- The light-spreading wall of a floor lamp's shade.
- Datum: the lamp's axis and the lower of two wire rings.
- It goes round the outside of both rings, which are 3 mm wire. The lower has a centre-line radius of 230.3 mm; the upper has 131.9 mm and lies 283.1 mm higher.
- The lower ring, about 80 g, hangs from this part alone.
- Bindings will be wound over both edges and turned in round the wires.
- Bulb: 8 W LED, 60 mm globe, on the axis about 120 mm up. It should not be seen through the wall.
- Both ends stay open for light and heat.
- 100 a year, indoors.

Two rings of different size with a straight wall between them make a cone, and a cone can be cut from flat sheet without stretching. This one opens out to a ring sector of 118 degrees, with radii of 707 and 405 mm.

The sheet is cloth laminated on a flame-retardant backing, 0.5 mm thick together. The cloth softens the light. The backing keeps the wall straight between the rings and carries the lower one. The nearest cloth is about 150 mm from the globe.

The cover is 285 mm high, so that it runs 1 mm past the line where it touches each wire and gives the bindings an edge to fold over. It is rolled on round the rings and glued to them. Its two ends meet edge to edge instead of overlapping, so the wall has one thickness at the wires. The joint therefore needs a strip across it.

The model, in CadQuery:

```python
"""Shade cover. On the lamp's axis; z = 0 is the inside's lower edge, 0.45 mm below the lower ring's centre line."""

from math import atan, cos, degrees, radians, sin, tan
import cadquery as cq

SHADE_H = 285
SHADE_D = 464
SHADE_TOP_D = 266
CLOTH = 0.5
SEAM_GAP = 0.1
SLOPE = degrees(atan((SHADE_D - SHADE_TOP_D) / 2 / SHADE_H))


def shade_r(height):
    """Radius of the cover's inside."""
    return SHADE_D / 2 - height * tan(radians(SLOPE))


def cloth_section(low, high, layer):
    """Radius and height of the inside's two edges; layer 0 is the cover, 1 lies on it."""
    out, up = layer * CLOTH * cos(radians(SLOPE)), layer * CLOTH * sin(radians(SLOPE))
    return [(shade_r(z) + out, z + up) for z in (low, high)]


low = 0
high = SHADE_H
layer = 0
angle = 360 - SEAM_GAP

strip = (
    cq.Workplane("XZ")
    .polyline([*cloth_section(low, high, layer), *reversed(cloth_section(low, high, layer + 1))])
    .close()
    .revolve(angle, (0, 0, 0), (0, 1, 0))
    .rotate((0, 0, 0), (0, 0, 1), 180 - angle / 2)
)

result = strip
```
